- This part ties the upper right edge of a robot's thin front cover to its frame.
- Datum: robot centreline x = 0, y backward, heights from the floor.
- Frame: a level plate with its top at 1,130 and its edge at x = 160. It has an M4 thread at (144, -72).
- Cover: 3 mm ABS. Its inside lies at about x = 190 at y = -84 and x = 198 at y = -50, and leans outward by 4 to 5° going up.
- Sealing tapes occupy the cover's inside above 1,156 and behind y = -48.
- The cover arrives from the front with this part already on it. The fitter then works from above, before the top is closed.
- Load: someone leans on the cover with 150 N; take all of it here.
- Indoors; 100 a year.

One face has to match a curved, leaning cover, and the other has to lie flat on the plate. Sintered nylon gives both without a tool, so I use PA12.

The outer end is a block 24 mm high and 34 mm long, shaped to the cover's inside with 0.1 mm for adhesive. That is about 800 mm² of bond, so 150 N makes 0.2 MPa. It ends at 1,154 and y = -50, 2 mm short of both tapes.

Toward the centre it drops to a foot 6 mm thick with a 5 mm hole over the thread. The hole has 0.5 mm of play all round an M4 screw, which lets the cover settle. The high part starts 8 mm beside the screw, so a key comes straight down to it.

The part in CadQuery (millimetres):

```python
"""Top block right."""

import math
import cadquery as cq

WALL = 3  # thermoformed ABS
WAIST_Z = 778
CHEST_Z = 1164
SPLIT_Y, BACK_Y = -40, 25  # where front and back covers meet; the flat back
TORSO = {  # height: the front, its arcs (radius, heading), the heading at the split, the flat back's half width
    WAIST_Z: (-170, [(500, 8), (112, 60)], 81, 112),
    CHEST_Z: (-170, [(900, 7), (95, 62)], 85, 140),
}
TOP_Z = 1130
BRACKET_X = 144
BRACKET_Y = -55
BRACKET_HOLES = 17


def sin(degrees):
    return math.sin(math.radians(degrees))


def cos(degrees):
    return math.cos(math.radians(degrees))


def front_line(level, inset=0.0):
    """The torso's front outline at one of its seams, from left to right."""
    front, arcs, last, _ = TORSO[level]
    x, y, heading, half = 0, front + inset, 0, []
    for radius, to in [*arcs, (None, last)]:
        radius = radius - inset if radius else (SPLIT_Y - y) / (cos(heading) - cos(to))
        turns = [heading + (to - heading) * k / 4 for k in range(1, 5)]
        half += [(x + radius * (sin(t) - sin(heading)), y + radius * (cos(heading) - cos(t))) for t in turns]
        (x, y), heading = half[-1], to
    points = [(-x, y) for x, y in half[::-1]] + [(0, front + inset)] + half
    line = cq.Edge.makeSpline([cq.Vector(x, y, level) for x, y in points])
    steps = [k / 24 for k in range(25)]
    return cq.Edge.makeSpline(line.positions(steps), parameters=steps)


def torso_outline(level, inset=0.0):
    """The front outline, closed by straight lines to the flat back."""
    front, flat, back = front_line(level, inset), TORSO[level][3], BACK_Y - inset
    right, left = cq.Vector(flat, back, level), cq.Vector(-flat, back, level)
    return cq.Wire.assembleEdges([
        front,
        cq.Edge.makeLine(front.endPoint(), right),
        cq.Edge.makeLine(right, left),
        cq.Edge.makeLine(left, front.startPoint()),
    ])


room = cq.Solid.makeLoft([torso_outline(z, WALL + 0.1) for z in TORSO], ruled=True)
x, y = BRACKET_X, BRACKET_Y - BRACKET_HOLES  # the screw's place on the robot

foot = cq.Workplane("XY", origin=(x - 7, y - 12, TOP_Z)).box(220 - (x - 7), 34, 6, centered=False)
body = cq.Workplane("XY", origin=(x + 8, y - 12, TOP_Z)).box(220 - (x + 8), 34, 24, centered=False)
screw_hole = cq.Workplane("XY", origin=(x, y, TOP_Z)).circle(5 / 2).extrude(6)

result = (
    foot.union(body)
    .intersect(cq.Workplane(obj=room).translate((0, 0, -0.2)))
    .cut(screw_hole)
)
```
